People must see from the front and both sides what a driverless truck is about to do. Lamps shine out through a slot round its nose; this part fills the slot and spreads their light.

Coordinates in mm: x from the fork face, with the nose toward -x, y from the centre line, z from the floor.

- Covers: outer faces at x -415 up to y ±325, slanting to x -335, y ±400, then straight back to x -246. They are 2 thick. The truck's steel side walls begin at x -245.
- Slot: z 1222 to 1250, all round. At the nose it widens downward on each side, with corners at |y| 268, 248, 130, 100 and z 1222, 1188, 1172, 1222.
- A steel frame lies 6 inside the covers' outer faces, and the part is held on it. The lamps shine through windows in the frame's nose face, up to |y| 280; its slanting and side faces are closed.
- The lower cover tips off and must not catch the part.
- Rubber pads, 16 across, sit at z 1203 (y 0 and both sides) and at z 1270. Keep off them.
- 200 a year; little money for tooling.

Between the covers' inner faces and the frame there are 4 mm. A sheet of 2 mm leaves 1 mm behind it for bonding tape and 1 mm in front, so the lower cover comes off past it.

The material is opal polycarbonate, which hides the single lamps and survives knocks. The band is 40 mm high, 6 mm more than the slot above and below, so no gap shows at its edges; it stays clear of the pads. Two tabs reach down to z 1166 behind the wider places. Tabs and band are one piece, so no joint crosses the light.

As drawn, the band is not yet seen from the sides: the lamps behind the frame's nose face reach only |y| 280, so the band's slanting and side faces stay dark. So the frame's designer is asked for a window of 60 x 16 mm at z 1238 in the middle of each slanting face, and the lamps' designer for a lamp behind each; the band is not made before both are drawn. The band is flat for 96 mm there and covers the window; light from there is seen both from the front and from beside the truck.

A mould would cost too much for 200 a year. The outline is routed from flat sheet, as a laser would char its edges, and bent hot over a simple form, with four bends of 11 mm inner radius. Hot bending leaves little stress that could craze the plastic later.

The model, in FreeCAD:

```python
"""Light band."""

import math
import FreeCAD as App
import Part
from FreeCAD import Vector

HALF = 400
COVER_T = 2
NOSE_X = -415
NOSE_Y = 325
CREASE_X = -335
SEAM_X = -245
BAND_LOW, BAND_HIGH, SHUT = 1222, 1250, 1  # the light band; the gap round each cover
LAMP_NOTCH = [(268, BAND_LOW), (248, 1188), (130, 1172), (100, BAND_LOW)]
FRAME_T = 5
FRAME_INSET = 6
BAND_LAP = 6
TAPE_T = 1
SIDES = (-1, 1)


def tan(angle):
    return math.tan(math.radians(angle))


def both_sides(half):
    """An outline that is symmetric in its first coordinate, from its half."""
    return [*half, *((-a, b) for a, b in reversed(half) if a)]


def hoop(inset, end):
    """The plan, as (y, x), of a line that wraps the nose, so far inside the covers' outer face, and ends at that x."""
    turn = math.degrees(math.atan2(HALF - NOSE_Y, CREASE_X - NOSE_X))
    x, y = NOSE_X + inset, NOSE_Y - inset * tan(45 - turn / 2)
    return both_sides([(HALF - inset, end), (HALF - inset, CREASE_X + inset * tan(turn / 2)), (y, x)])


def make_light_band():
    inset = FRAME_INSET - TAPE_T - COVER_T
    low, high = BAND_LOW - BAND_LAP, BAND_HIGH + BAND_LAP
    r = 2 * FRAME_T + TAPE_T  # inner radius of the folds

    # the strip round the nose
    outer = hoop(inset, SEAM_X - SHUT)
    inner = hoop(inset + COVER_T, SEAM_X - SHUT)
    points = [Vector(x, y, low) for y, x in outer + inner[::-1]]
    band = Part.Face(Part.makePolygon(points + points[:1])).extrude(Vector(0, 0, high - low))
    for line, radius in ((outer, r + COVER_T), (inner, r)):
        corners = [Vector(x, y, (low + high) / 2) for y, x in line[1:-1]]
        folds = [e for e in band.Edges if any(e.CenterOfMass.distanceToPoint(c) < 0.01 for c in corners)]
        band = band.makeFillet(radius, folds)

    # the tabs behind the lamp notches
    tabs = [(y + k * BAND_LAP, z - BAND_LAP) for (y, z), k in zip(LAMP_NOTCH, (1, 1, -1, -1))]
    plates = []
    for s in SIDES:
        points = [Vector(NOSE_X + inset, s * y, z) for y, z in tabs]
        plates.append(Part.Face(Part.makePolygon(points + points[:1])).extrude(Vector(COVER_T, 0, 0)))
    return band.multiFuse(plates).removeSplitter()


result = make_light_band()
Part.show(result)
```
